Four final filter cassettes of an air cleaner stand two by two on a 4 mm steel deck. Between the front and the rear openings only a strip 40 mm wide is left. This part stiffens one half of that strip from below.

Distances are from the cabinet's middle.

- It reaches from the face of a central rib, at 3 mm, to the side wall, at 697 mm. Both are steel and can be welded to.
- Two sponge seals, each 15 mm wide, press on the strip at about 0.048 N/mm² (to be tested): 2 x 15 x 0.048 = 1.4 N/mm.
- The seals are squeezed by only 2.7 mm, so the strip may sag 0.5 mm at most.
- With clogged filters a clamp bracket pulls the strip up with 1,500 N, at 569 mm.
- The openings must stay clear.
- 120 a year.

Alone, the 40 x 4 strip would see 1.4 x 694² / 8 = 84,000 N mm on a section of 107 mm³, or nearly 800 N/mm². It needs depth, and there is room for that below the deck.

A flat bar on edge gives it: 50 mm deep, 6 thick and 694 long, sawn from S235. Its section modulus is 6 x 50² / 6 = 2,500 mm³, so the seals cause 34 N/mm² and a sag of about 0.3 mm. The bracket's pull, 128 mm from the wall, causes 1,500 x 128 x 566 / 694 / 2,500 = 63 N/mm².

The bar stands under the middle of the strip, so that both seals load it alike, and leaves 17 mm to each opening. Square ends butt against central rib and wall, so a saw cut is all the work. It is welded to rib, wall and the strip above it, as the bracket would otherwise lift the strip off the bar, and powder coated with the module.

The part in CadQuery (millimetres):

```python
"""Cross rib; x = 0 is its own middle, 350 from the cabinet's, and z = 0 is its lower edge."""

import cadquery as cq

WIDTH = 1400
WALL = 3
HALF = WIDTH / 2
INNER = HALF - WALL
RIB_T = 6
CROSS_RIB_H, CROSS_RIB_T, CROSS_RIB_L = 50, 6, INNER - RIB_T / 2  # under the seals between the front and the rear final filters

result = cq.Workplane("XY").box(
    CROSS_RIB_L, CROSS_RIB_T, CROSS_RIB_H, centered=(True, True, False)
)
```
